Design the end face of a sliding end stop. Two of them close the ends of a crushable steel tube; a robot's turning lug pushes on one, and the other lands on the base. Measure from the tube's axis, x toward the robot's turning axis and z up.

- Tube: 42.4 mm outside, 34.4 inside, standing square on the inner face and staying there for life. Its inside must not be sealed, as the finished stop is plated.
- Two 16 mm guide bars pass at x −9 and 25, z −48. The stop slides freely on them.
- The lug bears from z −16 to 20, and from x −9 toward the turning axis.
- Force: 180 kN along the tube's axis.
- Room: x −34 to 55, z −84 to 28.
- 800 a year, used in a wet hall.

The lug covers z −16 to 20 and begins at x −9, but the tube's ring reaches ±21.2 mm, so on the outer side it stands 12 mm past the lug. The cheek therefore has to spread the force over the whole ring, and I make it 10 mm thick, in S355. Spread at 45° through 10 mm, the force reaches x −19, the middle of the tube's wall on that side.

The outline runs from x −26 to 51 and z −68 to 25, with 3 mm corners. That surrounds the tube, leaves a ledge for its weld, and reaches down past the guide bars.

The bar holes are 16.5 mm, half a millimetre over the bars, so the stop slides without jamming. They are made in a jig after laser cutting, because both cheeks must line up on the same two bars. A 10 mm hole at x 10 vents the tube. It ends at x 15, inside the tube's 17.2 mm inner radius, so the tube's end still bears all round. The cheek is tumbled, welded, and plated with the tube.

The part in CadQuery (millimetres):

```python
"""Dog cheek. X is the brief's x and Y is its z (up), from the tube's axis; the thickness runs along Z."""

import cadquery as cq

DOG_CHEEK_T = 10
DOG_CHEEK = [(-26, -68), (51, -68), (51, 25), (-26, 25)]  # about the tube
STOP_BAR, STOP_BARS, STOP_BARS_AT = 16, [(-17, 0), (17, 0)], (8, -48)  # they only guide

DOG_GUIDES = [(STOP_BARS_AT[0] + u, STOP_BARS_AT[1]) for u, _ in STOP_BARS]

cheek = (
    cq.Workplane("XY")
    .polyline(DOG_CHEEK)
    .close()
    .extrude(DOG_CHEEK_T)
    .edges("|Z")
    .fillet(3)
    .faces(">Z")
    .workplane(origin=(0, 0, DOG_CHEEK_T))
    .pushPoints(DOG_GUIDES)
    .hole(STOP_BAR + 0.5)
    .faces(">Z")
    .workplane(origin=(0, 0, DOG_CHEEK_T))
    .pushPoints([(10, 0)])
    .hole(DOG_CHEEK_T)  # vents the tube
)

result = cheek
```
